Each side of the main filter in a mobile downdraft welding table is pressed onto its seat by two cams, which one hand lever turns. Design the shaft that joins them. All positions are from its front end:

- lever, 4 mm thick: 0 to 4; fitted last, from the front, and removable;
- bearing lugs: 10 to 13 and 489 to 492;
- cams, discs of 45 mm and 8 thick, bored 12 mm off their middle: centred at 19.75 and 482.25.

Bores in lugs, cams and lever will follow your diameter. The cabinet's back panel stands at 545.

The lever is pulled with about 15 N at 160 mm and swings 91°. Each cam then presses with about 124 N; both forces are estimates. The two cams must move together. It is used at filter changes only, in dusty, dry air. Two per machine, 800 a year.

The shaft must carry the lever's turn to a cam almost half a metre away. It is 12 mm round bar of S235, sawn to 500 mm, milled and drilled at the front, and zinc plated once the cams are welded on. It ends 8 mm behind the rear lug.

Half the lever's 2.4 N m goes to the rear cam. Over 462 mm it twists the bar by 0.2°, so both cams turn as one. Bending is slight, because each cam sits beside a lug: 124 N × 8.25 mm / 170 mm³ = 6 MPa. A 12 mm bar also leaves over 4 mm of metal at each cam's thin side.

The lever is driven by a flat, 4 mm from the axis and 3.5 mm long. Where it ends, the full round forms a shoulder. A screw in the M5 thread, 16 mm deep in the shaft's end, holds the lever against it. With a flat just as long as the lever is thick it couldn't do so surely: on a lever 0.2 mm thin the screw's washer would seat on the shaft's end, and the lever would stay loose by that much. So the flat is 0.5 mm shorter than the lever, which stands that much proud of the end and is clamped. The lever thus lies 0.5 mm further forward than the brief's 0 to 4; lugs and cams keep their places. Between flat and thread 1.5 mm of metal remains.

The model, in OpenSCAD:

```openscad
// Clamp shaft.

$fn = 96;

CLAMP_SHAFT_D = 12;
CLAMP_SHAFT_L = 500;
CLAMP_FLAT = 4;
LEVER_T = 4;
CLAMP_FLAT_L = LEVER_T - 0.5;  // the lever stands proud of the end, so that its screw clamps it
CLAMP_TAPPED = 16;
CLAMP_DRILLED = 20.5;
eps = 0.01;

// A round part from its half section (r, z).
module turned(profile) {
    rotate_extrude() polygon(profile);
}

// Its front end, z = 0, has a flat for the lever and an M5 thread.
module clamp_shaft() {
    difference() {
        cylinder(d = CLAMP_SHAFT_D, h = CLAMP_SHAFT_L);
        translate([-CLAMP_SHAFT_D / 2, CLAMP_FLAT, -eps])
            cube([CLAMP_SHAFT_D, CLAMP_SHAFT_D, CLAMP_FLAT_L + eps]);
        turned([
            [0, -eps],
            [2.5, -eps],
            [2.5, CLAMP_TAPPED],
            [2.1, CLAMP_TAPPED],
            [2.1, CLAMP_DRILLED - 1.3],
            [0, CLAMP_DRILLED]
        ]);
    }
}

clamp_shaft();
```
